- Function: sets how hard a toggle clamp squeezes the panel, by moving the finger off the clamp's arm.
- All distances run along the arm from the clamp's shaft.
- Arm: flat seat 20 wide, ending at 125.
- Finger: starts at 82, also 20 wide.
- Two M6 screws pass from arm to finger at 92 and 112.
- Gap: 3 mm nominal, adjustable by 0.1.
- Worst load: 514 N on the finger at 233, pressing it back toward the arm.
- Workshop air, dust, no oil.
- Six clamps on each of 20 grippers: 120 a year.

A finger should shut a set amount closer than the sheet is thick, and that is found by trial on the panel. So the 3 mm gap holds a pack of steel leaves, 0.1 to 1 mm each.

The pack covers all the shared seat, 43 × 20. Its far end matters: the load tips the finger about the arm's tip with 514 × (233 − 125) = 56 N m, and the upper screw holds it at a lever of 33 mm. A pack that stopped short of 125 would shorten that lever and raise the screw's load.

The holes are 6.6 for M6, at 10 and 30 from the upper end. They leave the pack uneven, 10 mm at one end and 13 at the other.

Leaves of 1 mm are S235, cut by laser, tumbled free of burrs and zinc-plated. S235 isn't rolled as thin as 0.1, and such thin leaves would bend in the tumbler. So all leaves under 1 mm are cut by laser from stainless shim strip, rubbed free of burrs on a flat stone and left bare.

The part in CadQuery (millimetres):

```python
"""Finger shim. Between a clamp's arm and its finger, where it sets the squeeze; x runs along the arm, with 0 at the clamp's shaft and minus toward the arm's tip."""

import cadquery as cq

CLEAR = {4: 4.5, 5: 5.5, 6: 6.6, 8: 9, 10: 11, 12: 13, 16: 17}
SHIM_T = 3  # every shim is a pack of leaves from 0.1 to 1, made up at assembly and drawn as one
ARM_END = -125
ARM_HOLES = (-92, -112)
FINGER_T = 20
FINGER_TOP = -82


result = (
    cq.Workplane("XY")
    .box(FINGER_TOP - ARM_END, FINGER_T, SHIM_T)
    .edges("|Z")
    .fillet(2)
    .translate(((FINGER_TOP + ARM_END) / 2, 0, 0))
    .cut(
        cq.Workplane("XY")
        .pushPoints([(x, 0) for x in ARM_HOLES])
        .circle(CLEAR[6] / 2)
        .extrude(SHIM_T, both=True)
    )
)
```
